- Supports a car-body panel from below at one clamping point, while a finger presses from above.
- Panel underside, along x from the block's centre: flat for about 14 mm, then through 40 mm radii into flanks that fall by 6° each way. It is straight across.
- The block rests on a 3 mm shim on a steel finger 15 mm wide; its crest stands 19 mm above the shim.
- From the finger come an M6 screw on the centre, reaching 7 mm into the block, and two 5 mm dowels (m6) at x ±14, reaching 9 mm.
- The finger above presses with up to 800 N on an area of about 15 x 15 mm.
- Nothing may mark the sheet. It must come off for re-cutting. 100 a year.

The top follows the panel, and the rest keeps that top in place. I mill the block from C45: the pressure is only 4.1 MPa, and unhardened steel can be re-cut when a panel changes.

It is 46 mm long, which leaves 6.5 mm of metal outside each dowel hole, and 15 mm wide like the finger below. The crest is at 19 mm and the ends, before rounding, at 17.5 mm. That fall of 1.5 mm over 14 mm is the panel's 6°, with 40 mm radii between, so neither bend in the crest prints into the sheet. The outer edges of the top would if they were sharp, for the pressed area reaches both long ones. So all edges round the top have a 1 mm radius, and the four upright edges too, which makes the corners round. That leaves 13 mm of width to bear, and 800 / (13 x 15) = 4.1 MPa is still little.

The M6 thread is blind, 9 mm deep, and entered from below. No screw head or hole breaks the contact face. The dowel holes are 10 mm deep and leave more than 7 mm of steel above them, part of which can be milled away later and made up with shims.

The dowels are held in the finger and must slide in the block, so that it lifts off after one screw. In holes of 5.00 mm they would grip, for an m6 dowel is at least 5.004 mm. So I ream the holes to 5.05 mm. That is 0.038 mm more than the thickest m6 dowel, 5.012 mm, and also takes up small errors in the spacing of the two. On a flank of 6° this play changes the height by less than 0.01 mm. Blackening keeps rust off the sheet.

CAD program (FreeCAD, mm):

```python
"""Second contour block."""

import math
import FreeCAD as App
import Part
from FreeCAD import Vector

PITCH = {3: 0.5, 4: 0.7, 5: 0.8, 6: 1, 8: 1.25, 10: 1.5, 12: 1.75}  # ISO coarse threads
CORE = {3: 2.5, 4: 3.3, 5: 4.2, 6: 5, 8: 6.8, 10: 8.5, 12: 10.2}  # tap drills
DRILL_POINT = 140
BAR = 15
DOWEL_SPAN = 14
DOWEL_PLAY = 0.05  # reamed over size, so that the block slides off its m6 dowels
PAD_L, PAD_H, PAD_RISE = 46, 19, 1.5
PAD_EDGE = 1  # radius of the outer edges, which would mark the sheet if sharp
Z = Vector(0, 0, 1)
SIDES = (-1, 1)


def tan(degrees):
    return math.tan(math.radians(degrees))


def profile(y, *corners):
    """A polygon; a corner's third number is its radius."""
    points = [Vector(c[0], y, c[1]) for c in corners]
    bends = []  # where each corner starts, its middle and where it stops
    for i, (p, corner) in enumerate(zip(points, corners)):
        start = middle = stop = p
        if len(corner) > 2:
            radius = corner[2]
            back = (points[i - 1] - p).normalize()
            ahead = (points[(i + 1) % len(points)] - p).normalize()
            half = back.getAngle(ahead) / 2
            start = p + back * (radius / math.tan(half))
            middle = p + (back + ahead).normalize() * (radius / math.sin(half) - radius)
            stop = p + ahead * (radius / math.tan(half))
        bends.append((start, middle, stop))
    edges = []
    for i, (start, middle, stop) in enumerate(bends):
        edges.append(Part.LineSegment(bends[i - 1][2], start).toShape())
        if len(corners[i]) > 2:
            edges.append(Part.Arc(start, middle, stop).toShape())
    return Part.Face(Part.Wire(edges))


def bore(part, points, out, d, depth):
    """A hole with a flat floor, or through."""
    return part.cut([Part.makeCylinder(d / 2, depth, p, -out) for p in points])


def drill(part, points, out, d, depth):
    """A blind hole that ends in the drill's point."""
    part = bore(part, points, out, d, depth)
    point = d / 2 / tan(DRILL_POINT / 2)
    return part.cut([Part.makeCone(d / 2, 0, point, p - out * depth, -out) for p in points])


def tap(part, points, out, d, depth, pitches=3):
    """A blind thread, drilled some pitches deeper."""
    part = bore(part, points, out, d, depth)
    return drill(part, points, out, CORE[d], depth + pitches * PITCH[d])


def contour_block(*crest):
    """crest: its corners from +x to -x, shaped to the panel."""
    x, shoulder = PAD_L / 2, PAD_H - PAD_RISE
    face = profile(-BAR / 2, (-x, 0), (x, 0), (x, shoulder), *crest, (-x, shoulder))
    part = face.extrude(Vector(0, BAR, 0))
    # Round the top and down the four corners; the foot's edges stay
    outer = [e for e in part.Edges if e.CenterOfMass.z > 1
             and (abs(e.CenterOfMass.x) > x - 1 or abs(e.CenterOfMass.y) > BAR / 2 - 1)]
    part = part.makeFillet(PAD_EDGE, outer)
    part = tap(part, [Vector(0, 0, 0)], -Z, 6, 9)
    return drill(part, [Vector(a * DOWEL_SPAN, 0, 0) for a in SIDES], -Z, 5 + DOWEL_PLAY, 10)


result = contour_block((9, PAD_H, 40), (-9, PAD_H, 40))
Part.show(result)
```
